Finished yarns, up to 0.6 mm thick, are cut by a robot that presses them down onto a fixed blade. The blade is screwed flat against a guard plate by two M3 screws, 10 mm apart, which pass through 3.4 mm holes in the guard. Measured up from the line of those screws, the guard is 18 mm wide, its top is at 21 mm, and a slot 3 mm wide runs down its middle to 14 mm. From 18 mm up the slot widens evenly, to 9 mm at the top. The yarn drops into this slot and must meet the edge there, while a finger that touches the guard's top should stay at least 3 mm from it. The pull on the yarn is only about 2 N, so the edge has to be keen and stay so. Each of the five machines a year has one.

The edge lies 15.5 mm above the screws. That is 5.5 mm below the guard's top and 1.5 mm above the slot's floor, so a yarn is pulled right across it before it reaches the bottom. A fingertip 12 mm across sinks 2 mm into the slot's wide mouth, and with the edge at 17 mm it would be only 2 mm away instead of 3 mm. At 15.5 mm the edge is 3.5 mm from the finger, and still 3.1 mm with 0.4 mm of play at the screws. If that play lowers the edge instead, it is 1.1 mm above the slot's floor, which is more than the thickest yarn.

Only one side is bevelled, at 20°. The flat side lies on the guard, which puts the edge against the guard's face and leaves it bare only at the slot. A bevel on both sides would stand the edge off that face and open a gap where yarn could catch.

The blade is 1 mm thick, so the bevel is just 2.7 mm long and quick to grind. With 0.2 mm of play all round the screws, blade and guard can each tilt by 0.4 mm in 10 mm. At the edge, 15.5 mm up, that is 0.6 mm to the side, so with the two tilted opposite ways a blade 18 mm wide like the guard would stick out a keen corner by 1.2 mm. From 5 mm above the screws upward the blade is therefore 15 mm wide, which sets each corner 1.5 mm in, so that none does. At the screws it stays 18 mm wide, to keep enough metal beside the holes. The inner corners between the two widths have a radius of 1 mm, so that they don't crack in hardening. With 2 N to cut with, sharpness matters more than strength: 420 stainless is laser-cut, hardened and ground last, so that heat doesn't spoil the edge. Two 3.4 mm holes make it easy to replace.

The model, in CadQuery:

```python
"""Yarn knife. The robot presses a finished yarn down onto its edge.
Drawn lying flat: y runs up from the line of the screws, and the side at z = 0 lies on the guard."""

import math
import cadquery as cq

CLEAR = {2: 2.4, 2.5: 2.9, 3: 3.4, 4: 4.5, 5: 5.5, 6: 6.6, 8: 9, 10: 11, 12: 13.5}
KNIFE_SCREWS = [(-5, 0), (5, 0)]
KNIFE_W = 18
KNIFE_EDGE_W = 15  # narrower than the guard, so that no keen corner sticks out when the two tilt
KNIFE_SHOULDER = 5  # from here up it is that narrow
KNIFE_T = 1
KNIFE_EDGE = 15.5  # out of reach of a fingertip in the guard's slot
KNIFE_BEVEL = 20


def slant(start, length, degrees):
    return start[0] + length * math.cos(math.radians(degrees)), start[1] + length * math.sin(math.radians(degrees))


knife_blank = (
    cq.Workplane("XY")
    .polyline([(-KNIFE_W / 2, -6), (KNIFE_W / 2, -6), (KNIFE_W / 2, KNIFE_SHOULDER), (KNIFE_EDGE_W / 2, KNIFE_SHOULDER), (KNIFE_EDGE_W / 2, KNIFE_EDGE),
               (-KNIFE_EDGE_W / 2, KNIFE_EDGE), (-KNIFE_EDGE_W / 2, KNIFE_SHOULDER), (-KNIFE_W / 2, KNIFE_SHOULDER)])
    .close()
    .extrude(KNIFE_T)
    .edges("|Z").edges("<Y").fillet(2)
    .edges("|Z")
    .edges(cq.selectors.BoxSelector((-KNIFE_EDGE_W / 2 - 0.5, KNIFE_SHOULDER - 0.5, -1),
                                    (KNIFE_EDGE_W / 2 + 0.5, KNIFE_SHOULDER + 0.5, KNIFE_T + 1)))
    .fillet(1)
    .faces(">Z").workplane(origin=(0, 0, 0))
    .pushPoints(KNIFE_SCREWS)
    .hole(CLEAR[3])
)

bevel = (
    cq.Workplane("YZ")
    .polyline([(KNIFE_EDGE, 0), (KNIFE_EDGE + 1, 2), slant((KNIFE_EDGE, 0), 6, 180 - KNIFE_BEVEL)])
    .close()
    .extrude(KNIFE_W, both=True)
)

result = knife_blank.cut(bevel)
```
